- One of two supports of a chain sheave's pin at the top of a moving mast stage; this one takes the pin's headed end.
- Load: 19 kN downward, half of the sheave's load.
- Datum: pin axis. Pin 39.98 mm in diameter; it must not turn.
- The only steel to fix to is a horizontal plate whose underside is 80 mm above the axis. It is usable from 60 mm in front of the axis to 15 mm behind.
- The sheave, 144 mm across, runs against one side.
- Another stage passes 85 mm in front. A fixed plate comes within 115 mm below when the mast is down.
- Tools reach it from behind.
- Needed: 60 a year.

The cheek hangs from the plate above, so it is a lug in tension. I cut it from 20 mm S355 and weld its top edge, 70 mm long, to that plate. The pin sits 20 mm behind the middle of this edge. Pull and bending together give 19 kN / 1400 mm² + 0.38 kN m / 16,300 mm³, about 37 MPa at the root if the weld goes through.

Below the weld the rear edge slopes out to 45 mm behind the axis. At the pin the plate is 100 mm wide, with 22 mm under the bore to resist tearing out. Rounded lower corners of 30 mm finish the shape.

The bore is 40 mm, finished after cutting for a close fit. An M8 thread runs 25 mm from the rear edge into the bore. A set screw there stops the pin from turning and can be reached from behind.

The part in CadQuery (millimetres):

```python
"""Inner sheave cheek. The pin's axis runs along x at y = 445, z = 3240; the front is toward -y, and z points up."""

import cadquery as cq

PLATE = 20
RAIL_FOOT = 70
RAIL_L = 3250
RAIL_TOP = RAIL_FOOT + RAIL_L
PIN_D = 40
MAIN_SHEAVE_Y = 445
MAIN_SHEAVE_Z = 3240


def make_inner_sheave_cheek():
    cheek = (
        cq.Workplane("YZ")
        .polyline([
            (390, RAIL_TOP),
            (390, MAIN_SHEAVE_Z - 42),
            (MAIN_SHEAVE_Y + 45, MAIN_SHEAVE_Z - 42),
            (MAIN_SHEAVE_Y + 45, MAIN_SHEAVE_Z + 20),
            (MAIN_SHEAVE_Y + 15, RAIL_TOP),
        ])
        .close()
        .moveTo(MAIN_SHEAVE_Y, MAIN_SHEAVE_Z)
        .circle(PIN_D / 2)
        .extrude(PLATE / 2, both=True)
        .edges("|X")
        .edges("<Z")
        .fillet(30)
    )
    bore = (
        cq.Workplane("XZ", origin=(0, MAIN_SHEAVE_Y + 45, MAIN_SHEAVE_Z))
        .circle(8 / 2)
        .extrude(30)
    )
    return cheek.cut(bore)


result = make_inner_sheave_cheek()
```
